A wooden cover over an amplifier's transformers is held by a single screw in its top, and this pillar gives that screw something to pull on. It stands on a 3 mm plate, whose upper face is the datum. From below, an M4 screw reaches 8.5 mm above the datum; from above, another M4 screw comes down to 63 mm. The underside of the cover's top is at 71 mm when the cover's rim rests on the plate, and the rim must be pulled tight. One transformer is 20 mm to the left of the axis and another 17 mm to the right. Someone may lift the amplifier by the cover, which pulls the pillar with 160 N. Yearly need: 20.

The pillar must end short of the cover, or the screw would clamp wood to pillar and leave the rim loose. At 70 mm long it leaves 1 mm to draw.

It is sawn from 6061-T6 hexagon bar, 12 mm across flats, so nothing has to be turned. A spanner can hold the flats while the lower screw is tightened. Across corners it is 13.9 mm, which leaves 10 mm to the nearer transformer.

Both ends are alike: drilled 14 mm deep and tapped M4 for 11 mm. The lower screw uses 8.5 mm of that and the upper one about 7 mm, so neither bottoms, and the pillar fits either way up.

The 160 N puts 160 / 8.8 = 18 MPa on the screws' stress area. The bar itself, with over ten times that area, hardly feels it.

The model, in OpenSCAD:

```openscad
// Cover pillar.

$fn = 96;

COVER_H = 83;
COVER_R = 8;  // together with REBATE the thickness of the cover's top
REBATE = 4;
PILLAR_FLATS = 12;
PILLAR_THREAD = 11;
PILLAR_DRILL = 14;
M4 = 4;
M4_CORE = 3.3;
COVER_T = COVER_R + REBATE;
PILLAR_DRAW = 1;  // the screw draws the cover's rim onto the plate
PILLAR_L = COVER_H - COVER_T - PILLAR_DRAW;

eps = 0.01;

// Threaded hole that goes up from z = 0
module m4_thread() {
    translate([0, 0, -eps]) {
        cylinder(d = M4, h = PILLAR_THREAD + eps);
        cylinder(d = M4_CORE, h = PILLAR_DRILL + eps);
    }
}

difference() {
    cylinder(d = PILLAR_FLATS / cos(30), h = PILLAR_L, $fn = 6);

    // M4 in both ends
    m4_thread();
    translate([0, 0, PILLAR_L])
        mirror([0, 0, 1])
            m4_thread();
}
```
